- Seals the removable dust bin of a robot vacuum to its air passages.
- It stays on a fixed plate; the bin slides straight against it, thousands of times.
- Datum: the robot's centreline and the floor, in mm.
- Dirty air passes an opening 60 wide, from 22 to 36 high, with 3 mm corners.
- Clean air returns through one 59 wide, from 53.4 to 61 high, with 1 mm corners.
- Plate and bin are parallel, 2.1 apart when the bin is latched. Allow 0.3 more for play.
- The plate is 85 wide and runs from 17 to 68.8 high.
- Up to 5 kPa below the room's pressure in both passages.
- The seal may push the bin back with no more than 6 N, so that its latch stays easy to open.

Two demands pull against each other: the seal must press harder than the 5 kPa it holds back, yet push the bin with less than 6 N. That calls for a narrow strip of very soft foam.

I take skinned polyurethane foam that needs 5 kPa for a quarter's squeeze. At 3 thick in a 2.1 gap it is squeezed by 0.9, or 30 percent, and presses with about 6 kPa. With 0.3 of play it still has 0.6 of squeeze. That is only about 4 kPa, but the suction itself then pulls the bin onto the seal.

Frames 3 wide round both openings, with a strip between them, come to about 910 mm², so the push is 910 x 0.006 = 5.5 N. A wider frame would break the limit. The strip, also 3 wide, joins the two frames, so one piece is placed in one go and both openings line up. It is cut from sheet with a steel-rule die and held by adhesive.

The part in CadQuery (millimetres):

```python
"""Bin gasket, drawn lying flat: x from the robot's centreline, y is the height above the floor, z the thickness."""

import cadquery as cq

SPOUT_X = 30
INLET_Z = (22, 36)
BIN_GASKET_T = 3
BIN_GASKET_W = 3
OUTLET_X, OUTLET_Z = 29.5, (53.4, 61)  # the bin's clean air outlet


def sheet(x0, x1, y0, y1, thickness, r=0):
    part = (
        cq.Workplane("XY", origin=((x0 + x1) / 2, (y0 + y1) / 2, 0))
        .rect(abs(x1 - x0), abs(y1 - y0))
        .extrude(thickness)
    )
    return part.edges("|Z").fillet(r) if r else part


def inlet(by=0.0):
    return sheet(-SPOUT_X - by, SPOUT_X + by, INLET_Z[0] - by, INLET_Z[1] + by, BIN_GASKET_T, 3 + by)


def outlet(by=0.0):
    return sheet(-OUTLET_X - by, OUTLET_X + by, OUTLET_Z[0] - by, OUTLET_Z[1] + by, BIN_GASKET_T, 1 + by)


w = BIN_GASKET_W

result = (
    inlet(w)
    .union(outlet(w))
    .union(sheet(-w / 2, w / 2, INLET_Z[1], OUTLET_Z[0], BIN_GASKET_T))
    .cut(inlet())
    .cut(outlet())
)
```
